At the right end of a cutting machine's gantry a sheet cover stands over a motor. The cover is open toward the table, and this part closes that side against dust and fingers.

Coordinates: x from the beam's middle, y back from its front rail seat, z up from its underside. The opening runs along x = 790 from y = 245 to the cover's rear wall at 463, then along y = 245 from x = 790 to 905. It reaches from z = -15 to the roof at 323. The cover must lift off while your part stays. Bellows move past at y = 242.

A cable tray ends at x = 790: 104 mm wide inside, centred on y = 350, floor at z = 167. A lid roofs the tray, with its underside at z = 315, and ends at x = 788. The tray's leads reach up to z = 207 and go on to the motor side. Under the tray are two M5 threads facing the motor, at y = 315 and 385, z = 148. Yearly need: 200.

The opening has two sides at a right angle, so one sheet with one fold closes it: 2 mm DC01, laser cut and bent, with legs of 216 and 115 mm. The short leg's face lies at y = 245 and stays 3 mm clear of the bellows.

The cover has to lift off past it. The sheet therefore ends at z = 322, 1 mm under the roof, and at y = 461, 2 mm before the rear wall.

The leads get a window of 104 x 145 mm. It is as wide as the tray inside and starts at its floor, so no cable climbs over a steel sill. It ends 3 mm under the tray's lid, which keeps hands out of it, and leaves some 100 mm above the leads for a plug to pass. Its corners have a 5 mm radius, so that a rubber edge liner can follow them. Two 5.5 mm holes below the window take the tray's screws. The part hangs on the tray alone, and nothing ties it to the cover.

CAD program (build123d, mm):

```python
"""Cover step."""

from functools import cache
from build123d import *

UP = (0, 0, 1)
LEFT = (-1, 0, 0)
RIGHT = (1, 0, 0)
CUT = Mode.SUBTRACT


def pair(half, middle=0):
    return [middle - half, middle + half]


def grid(*axes):
    """All points with these x, y and z; each is a number or a list."""
    xs, ys, zs = (a if isinstance(a, (list, tuple)) else [a] for a in axes)
    return [(x, y, z) for x in xs for y in ys for z in zs]


CLEAR = {3: 3.4, 4: 4.5, 5: 5.5, 6: 6.6, 8: 9, 10: 11}
SKIN, PLATE = 2, 3  # covers; brackets and decks
COVER_LUG_REACH = 16
END_T = 15
TRAY_W = 110
BEAM_HALF = 1085
COVER_X = (905, BEAM_HALF + END_T)
COVER_Y = (-90, 245, 465)
COVER_Z = (-15, 325)
COVER_STEP_X = 790
MOTOR_HOOD_Z = 167
HOOD_WALL_X = 1 - COVER_X[0]
X_CHAIN_Y = 350
X_TRAY_Z = MOTOR_HOOD_Z - PLATE
X_DUCT_TOP = 317
STEP_WAY = (pair(TRAY_W / 2 - PLATE, X_CHAIN_Y), (X_TRAY_Z + PLATE, X_DUCT_TOP - 5), 5)


def facing(points, way, lift=0):
    """Places at the points, lifted along the way, with their z pointing that way."""
    return [Plane(Vector(p) + Vector(way) * lift, z_dir=way).location for p in points]


def drill(points, way, d, depth):
    """Holes into a face that looks that way."""
    with Locations(*facing(points, way)):
        Cylinder(d / 2, depth, align=(Align.CENTER, Align.CENTER, Align.MAX), mode=CUT)


def outline(points):
    """A sketch through the points; a third number rounds that corner."""
    face = Face(Wire.make_polygon([p[:2] for p in points]))
    for p in points:
        if len(p) == 3 and p[2] > 0:
            face = face.fillet_2d(p[2], [face.vertices().sort_by_distance((p[0], p[1], 0))[0]])
    return face if face.normal_at().Z > 0 else -face


def folded(points, t, inset=0):
    """The section of a sheet that lies on the left of a line of points; a third number is that bend's inside radius."""
    line = [Vector(*p[:2]) for p in points]
    runs = [(b - a).normalized() for a, b in zip(line, line[1:])]
    near, far = [], []
    for p, v, before, after in zip(points, line, runs[:1] + runs, runs + runs[-1:]):
        mitre = Vector(0, 0, 1).cross(before + after) / (1 + before.dot(after))
        leftward = before.cross(after).Z > 0
        for side, depth in ((near, inset), (far, inset + t)):
            radius = 0 if len(p) == 2 else p[2] + (t - depth if leftward else depth)
            side.append((*tuple(v + mitre * depth)[:2], radius))
    return outline(near + far[::-1])


def along_x(section, x0, x1, mode=Mode.ADD):
    """Extrudes a section in y and z."""
    extrude(Plane.YZ.offset(x0) * section, x1 - x0, dir=RIGHT, mode=mode)


def along_z(section, z0, z1, mode=Mode.ADD):
    extrude(Plane.XY.offset(z0) * section, z1 - z0, dir=UP, mode=mode)


def window(us, vs, r=5):
    (u0, u1), (v0, v1) = us, vs
    return outline([(u0, v0, r), (u1, v0, r), (u1, v1, r), (u0, v1, r)])


TRAY_WALL_SCREWS = {way: grid(x, pair(35, X_CHAIN_Y), X_TRAY_Z - COVER_LUG_REACH) for way, x in ((LEFT, HOOD_WALL_X + SKIN), (RIGHT, COVER_STEP_X))}


@cache
def make_cover_step():
    """Closes the motor's room toward the table."""
    with BuildPart() as step:
        along_z(folded([(COVER_STEP_X, COVER_Y[2] - 2 * SKIN), (COVER_STEP_X, COVER_Y[1], SKIN), (COVER_X[0], COVER_Y[1])], SKIN), COVER_Z[0], COVER_Z[1] - SKIN - 1)
        along_x(window(*STEP_WAY), COVER_STEP_X, COVER_STEP_X + SKIN, CUT)
        drill(TRAY_WALL_SCREWS[RIGHT], LEFT, CLEAR[5], SKIN)
    return step.part


result = make_cover_step()
```
